This deck ties a scriber's table stage to its laser column under a bonded 2 mm worktop, and must hold focus within ±0.3 mm while someone leans on it with 500 N. From its centre (x right, y rear) it rests on pads at (±363.5, ±200) and (0, ±245), with an M8 screw up through the middle of each, inside skins 847 x 647 mm that scatter by 2 mm; the stage's 88 x 502 mm foot is centred on (0, -26), with M5 screws at x ±37, y -255, -100, 55, 210 and dowels at (-37, 180), (-37, -225); the column's 150 x 124 mm foot on (207, 140), with M6 screws 56 x 104 mm about (188, 140) and a dowel at (188, 88). Cables pass at (188, 140), a 32 mm pipe at (261, 160), and a 46 mm square laser head at (236, 235), whose 13 mm fibre then moves forward to y 186; cable glands, a tube union and small M4 fittings also need threads. 120 a year.

Focus depends on this plate staying flat, so stiffness sets its thickness. Between the middle pads, 490 mm apart, a 150 mm wide strip of 15 mm steel bends 500 x 490³ / (48 x 210,000 x 42,200) = 0.14 mm under the operator. At 12 mm it would be 0.27 mm, nearly all of the 0.3 mm allowed.

It is S235, plasma cut from thicker plate, stress relieved so that it doesn't warp when skimmed, then milled on both faces. The two feet stand on seats 0.5 mm deep, cut in one set-up and held to the underside within 0.03 mm, so table and column share one plane. The seats are 1.5 mm larger than the feet all round, and the worktop's openings 0.5 mm, which lets the column turn slightly about its dowel for squaring.

At 841 x 641 mm the plate keeps 3 mm from the skins. The laser head's opening is 54 mm square, and a 16 mm slot leads forward from it for the fibre, so the laser can be changed with the column standing. Four M10 holes take eye bolts, as the plate weighs about 60 kg.

The part in FreeCAD (millimetres):

```python
"""Base plate. Faced on both sides; the seats of stage and column are parallel to its underside."""

import FreeCAD as App
import Part
from FreeCAD import Vector

SIDES = (1, -1)
DOWEL_D = 5
DOWEL_SUNK = 10
GLAND = 16
UNION = 22
LEAD_CLIP_REACH = 9.5
FIBRE_CLIP_D, FIBRE_CLIP_WALL = 13, 1.5
TIE_MOUNT_REACH = 11
WIDTH = 850
DEPTH = 650
SHEET, BEND_R, CORNER_R = 1.5, 1.5, 15
IN_X, IN_Y = WIDTH / 2 - SHEET, DEPTH / 2 - SHEET
BASE_T, BASE_GAP = 15, 3  # the base plate lies only on its milled pads; this gap to rails, liner and skins takes up the weldment's scatter of 2
BASE_SEAT = 0.5
BASE_SEAT_ROOM = 1.5
BASE_SEAT_R = 4.5
TUBE = 40
POST_Y = 285
CROSS_L = 2 * (IN_X - TUBE)
PAD_W = 40
PAD_X, PAD_Y, MIDDLE_PAD_Y = (CROSS_L - PAD_W) / 2, 200, POST_Y - (TUBE + PAD_W) / 2  # two on each side rail, and one under each end of the Y stage
LIFT_X, LIFT_Y, LIFT_THREAD = 300, 230, 10  # eye bolt holes of the base plate
NUT_FLANGE_T = 10
CAP_T = 6
BUFFER_PROUD = 6
SLIDER_L = 110
END_IN = 16
SLIDER_END = -(CAP_T + BUFFER_PROUD + SLIDER_L / 2)  # the slider's middle, on the buffer at the motor's end

Y_TRAVEL, Y_BODY_END = 280, 68
Y_FAR = SLIDER_END - Y_TRAVEL - SLIDER_L / 2 - NUT_FLANGE_T - BUFFER_PROUD  # the inner face of the end block
Y_BODY_START = Y_FAR - END_IN
Y_ORIGIN, Y_FOOT_W, Y_FOOT_HOLES, Y_FOOT_Y = 157, 88, 74, (-255, -100, 55, 210)
Y_DOWELS = [(-Y_FOOT_HOLES / 2, y) for y in (180, -225)]  # in a hole and a slot
COLUMN = 80
COLUMN_X = 188
COLUMN_Y = 140
COLUMN_FOOT_X = (-56, 94)
COLUMN_FOOT_D = 124
COLUMN_FOOT_HOLES = (56, 104)
COLUMN_DOWEL = (0, -52)
CABLE_WAY, HOSE_WAY, HOSE_WAY_AT, WAY_R = (60, 60), (52, 56), (254, 170), 7  # under its foot
HEAD_WAY, HEAD_WAY_Y, FIBRE_WAY = (54, 54), 235, 16  # behind its foot: the laser's output head comes up here on its fibre
FIBRE_HATCH_HOLES = 70
FIBRE_X = COLUMN_X + COLUMN / 2 + FIBRE_CLIP_WALL + FIBRE_CLIP_D / 2
TUBE_AT, Y_GLAND_AT = (-230, 175), ((-180, 205), (-185, 240), (-65, 185), (-230, 140))  # glands of motor, encoder, sensors and vacuum switch
DRIVE_TIES_AT = (30, 220)
DRIVE_TIES_FLANGE = 22
DRIVE_TIES_HOLES = 70
FEED_X, FEED_Y, FEED_TIES_Y, FEED_TIES_X = -290, -3.5, (170, 55), (-220, -85, 50)  # under the base plate, from the main switch to the breaker
LOOM_TIES, LOOM_Y, VACUUM_TIE_X, DECK_TIE_AT = (5, 95), 92, -160, (-52, 70)  # the monitor's cables, and the leads of vacuum switch and Y sensors
SWITCH_CLIPS = (-320, -130)
SWITCH_LEAD_Y = 14
BASE_EARTH_AT = (295, 110)
COLUMN_LOOM_TIE_AT = (250, 70)


def grid(size, x=0, y=0):
    """The four corners of a rectangular pattern."""
    return [(x + a * size[0] / 2, y + b * size[1] / 2) for a in SIDES for b in SIDES]


def holes(points, d, depth, z=0):
    return [Part.makeCylinder(d / 2, depth, Vector(x, y, z)) for x, y in points]


def slab(w, h, r, t, x=0, y=0, z=0):
    """A plate or pocket with round corners, from its place along z."""
    box = Part.makeBox(w, h, t, Vector(x - w / 2, y - h / 2, z))
    corners = [e for e in box.Edges if abs(e.Vertexes[0].Z - e.Vertexes[1].Z) > t / 2]
    return box.makeFillet(r, corners)


Y_FOOT_POINTS = [(s * Y_FOOT_HOLES / 2, y) for y in Y_FOOT_Y for s in SIDES]
COLUMN_FOOT_POINTS = grid(COLUMN_FOOT_HOLES, COLUMN_X, COLUMN_Y)
DOWEL_POINTS = [*Y_DOWELS, (COLUMN_X + COLUMN_DOWEL[0], COLUMN_Y + COLUMN_DOWEL[1])]
FOOTPRINTS = [  # middle and size of Y body and column foot
    ((0, Y_ORIGIN + (Y_BODY_START + Y_BODY_END) / 2), (Y_FOOT_W, Y_BODY_END - Y_BODY_START)),
    ((COLUMN_X + sum(COLUMN_FOOT_X) / 2, COLUMN_Y), (COLUMN_FOOT_X[1] - COLUMN_FOOT_X[0], COLUMN_FOOT_D)),
]
BASE_MOUNTS = [  # the screws of the tie mounts, beside their bridges
    *[(FEED_X, y + TIE_MOUNT_REACH) for y in FEED_TIES_Y],
    *[(x - TIE_MOUNT_REACH, FEED_Y) for x in FEED_TIES_X],
    *[(x - TIE_MOUNT_REACH, LOOM_Y) for x in LOOM_TIES],
    (VACUUM_TIE_X - TIE_MOUNT_REACH, Y_GLAND_AT[3][1]),
    (DECK_TIE_AT[0], DECK_TIE_AT[1] + TIE_MOUNT_REACH),
    (COLUMN_LOOM_TIE_AT[0], COLUMN_LOOM_TIE_AT[1] - TIE_MOUNT_REACH),
]
SWITCH_CLIP_POINTS = [(x, SWITCH_LEAD_Y + LEAD_CLIP_REACH) for x in SWITCH_CLIPS]
DRIVE_TIES_SCREWS = [(DRIVE_TIES_AT[0] + s * DRIVE_TIES_HOLES / 2, DRIVE_TIES_AT[1] - DRIVE_TIES_FLANGE / 2 - BEND_R) for s in SIDES]
WIRING_POINTS = [*BASE_MOUNTS, *SWITCH_CLIP_POINTS, *DRIVE_TIES_SCREWS, BASE_EARTH_AT]
SIDE_PADS, MIDDLE_PADS = grid((2 * PAD_X, 2 * PAD_Y)), [(0, s * MIDDLE_PAD_Y) for s in SIDES]
PAD_POINTS, LIFT_POINTS = SIDE_PADS + MIDDLE_PADS, grid((2 * LIFT_X, 2 * LIFT_Y))
HEAD_WAY_AT = (FIBRE_X, HEAD_WAY_Y)
FIBRE_HATCH_POINTS = [(HEAD_WAY_AT[0] + s * FIBRE_HATCH_HOLES / 2, HEAD_WAY_Y) for s in SIDES]
BASE_THREADS = [  # places, diameter
    (Y_FOOT_POINTS, 5), (COLUMN_FOOT_POINTS, 6), (LIFT_POINTS, LIFT_THREAD), (Y_GLAND_AT, GLAND), ([TUBE_AT], UNION),
    (WIRING_POINTS + FIBRE_HATCH_POINTS, 4), (PAD_POINTS, 8),
]

plate = slab(2 * (IN_X - BASE_GAP), 2 * (IN_Y - BASE_GAP), CORNER_R, BASE_T)
for points, d in BASE_THREADS:
    plate = plate.cut(holes(points, d, BASE_T))
for middle, (w, h) in FOOTPRINTS:
    plate = plate.cut(slab(w + 2 * BASE_SEAT_ROOM, h + 2 * BASE_SEAT_ROOM, BASE_SEAT_R, BASE_SEAT, *middle, BASE_T - BASE_SEAT))
plate = plate.cut(holes(DOWEL_POINTS, DOWEL_D, DOWEL_SUNK, BASE_T - BASE_SEAT - DOWEL_SUNK))
plate = plate.cut(slab(*CABLE_WAY, WAY_R, BASE_T, COLUMN_X, COLUMN_Y))
plate = plate.cut(slab(*HOSE_WAY, WAY_R, BASE_T, *HOSE_WAY_AT))
plate = plate.cut(slab(*HEAD_WAY, WAY_R, BASE_T, *HEAD_WAY_AT))
fibre_way = Part.makeBox(FIBRE_WAY, HEAD_WAY_Y - HOSE_WAY_AT[1], BASE_T, Vector(FIBRE_X - FIBRE_WAY / 2, HOSE_WAY_AT[1], 0))
plate = plate.cut(fibre_way)  # the fibre slides forward into the column's foot

result = plate.removeSplitter()
Part.show(result)
```
